- Six of these hold a robot's upper body above its chassis, and leave an open gap for laser scanners to look through.
- Below: a 4 mm steel plate with a 9 mm hole. Above: a 4 mm steel floor with a 9.5 mm hole. Both are made for M8 screws that reach 12 mm past the plate.
- The facing surfaces of the two plates are 41 mm apart.
- Load on the worst one: 480 N down or 310 N up, when someone pushes the top of the robot.
- Keep it within 40 mm across, so that it hides little from the scanners.
- The gap is open to splashes and wiping with disinfectant.
- Yearly need: 1,200.

A plain round post is enough here, and 1,200 a year suit a lathe with bar feed. I turn it from 30 mm 6061 bar, 41 mm long, and coat it black against the disinfectant.

M8 threads enter from both ends, each 15 mm deep for a screw that reaches 12 mm. An M8 core hole runs right through, so both threads share one drilling.

The diameter is set by the seat, not by strength. Round a 9.5 mm hole, a 30 mm end with 0.5 mm chamfers leaves about 590 mm² of contact, and 480 N presses on it with only 0.8 MPa. The broad end keeps the post upright when the top is pushed, and still lies well inside the 40 mm allowed. The small chamfers take off the burr without costing much seat.

CAD program (CadQuery, mm):

```python
"""Gap spacer."""

import cadquery as cq

LEAD_IN = 0.5
STEEL_T = 4
CHASSIS_TOP = 235
PLATE_TOP = CHASSIS_TOP + STEEL_T
SPACER_D = 30
SPACER_THREAD = 15
FLOOR_Z = 280
GAP_H = FLOOR_Z - PLATE_TOP

spacer = (
    cq.Workplane("XY")
    .circle(SPACER_D / 2)
    .extrude(GAP_H)
    .edges("%CIRCLE")
    .chamfer(LEAD_IN)
    .faces(">Z")
    .workplane()
    .hole(6.8)  # core of M8
    .faces(">Z")
    .workplane()
    .hole(8, SPACER_THREAD)
    .faces("<Z")
    .workplane()
    .hole(8, SPACER_THREAD)
)

result = spacer
```
